Design the piece that keeps two ball bearings in the housing of a vertical lifting screw. With the housing's top face as datum, the bearings' 47 mm outer rings end flush with it, their seals reach out to 38 mm diameter, and the housing is 68 mm across with four M4 threads on a 57 mm circle. A pulley hub of 28 mm diameter passes down through the middle, and the pulley's 84 mm flange turns 9 mm above the face. The lift's weight rests on the housing, but if the deck is driven down onto its stops the bearings push up with as much as 8 kN. 300 are needed a year.

A flat ring is enough here. It is parted off hollow C45 bar, faced, drilled and zinc-plated.

The 40 mm bore leaves the 38 mm seals free and covers the outer ring by 3.5 mm all round. It also clears the pulley's hub by 6 mm. The outside is 70 mm, just over the housing.

The ring is 6 mm thick, which leaves 3 mm under the turning pulley. Cap heads would hit it, so the four M4 screws are countersunk.

Upward thrust bends the ring between the bearing's edge and the screws, a lever of about 7 mm. Four screws don't clamp it all round, so it bends most midway between them. Seen from a diameter there, half the thrust acts 13.7 mm out and two screws hold it 20.2 mm out. That puts 4,000 x 6.5/2 = 13,000 Nmm on the ring at each end of the diameter, and over 15 x 6²/6 = 90 mm³ this is 144 MPa. C45 yields at about 300 MPa, so the ring holds. The screws see 8,000/(4 x 8.8 mm²) = 227 MPa from the thrust alone. The ring also levers on the housing's edge, about 5 mm outside them, which can raise this to 227 x (7 + 5)/5 = 545 MPa. Countersunk screws are good for only 80% of their grade's proof stress, 464 MPa in 8.8 and 664 MPa in 10.9, so these must be 10.9.

The part in build123d (millimetres):

```python
"""Bearing cap. z = 0 is the floor under the vehicle; the housing's top face lies at z = 75."""

from build123d import *

BEARING_WIDE = 14
BEARING_Z = 47
HOUSING_D = 68
CAP_CIRCLE = 57
BEARING_CAP_T = 6
HOUSING_TOP = BEARING_Z + 2 * BEARING_WIDE
CLEAR = {3: 3.4, 4: 4.5, 5: 5.5, 6: 6.6, 8: 9, 12: 13.5}
UP = Rot(0, 0, 0)


def at(x, y, z, way=UP):
    return Pos(x, y, z) * way


def circle(d, angles, z=0, way=UP):
    return [Rot(0, 0, angle) * at(d / 2, 0, z, way) for angle in angles]


DIAGONALS = range(45, 360, 90)
BEARING_CAP_SCREWS = circle(CAP_CIRCLE, DIAGONALS, HOUSING_TOP + BEARING_CAP_T)


def countersinks(places, d, depth):
    """For ISO 10642 heads."""
    with Locations(*places):
        CounterSinkHole(CLEAR[d] / 2, 1.12 * d, depth, counter_sink_angle=90)


def outline(corners, plane=Plane.XY):
    """A sketch through corners (u, v) or (u, v, radius)."""
    with BuildSketch(plane) as sketch:
        with BuildLine():
            Polyline(*[corner[:2] for corner in corners], close=True)
        make_face()
        for u, v, r in (corner for corner in corners if len(corner) == 3):
            fillet(sketch.vertices().sort_by_distance((u, v, 0))[0], r)
    return sketch.sketch


def turned(corners):
    """Revolves corners (diameter, z) or (diameter, z, radius) about z."""
    revolve(outline([(d / 2, *rest) for d, *rest in corners], Plane.XZ), Axis.Z)


top = HOUSING_TOP + BEARING_CAP_T
with BuildPart() as cap:
    turned([(40, HOUSING_TOP), (HOUSING_D + 2, HOUSING_TOP), (HOUSING_D + 2, top - 0.5), (HOUSING_D + 1, top), (40, top)])
    countersinks(BEARING_CAP_SCREWS, 4, BEARING_CAP_T)

result = cap.part
```
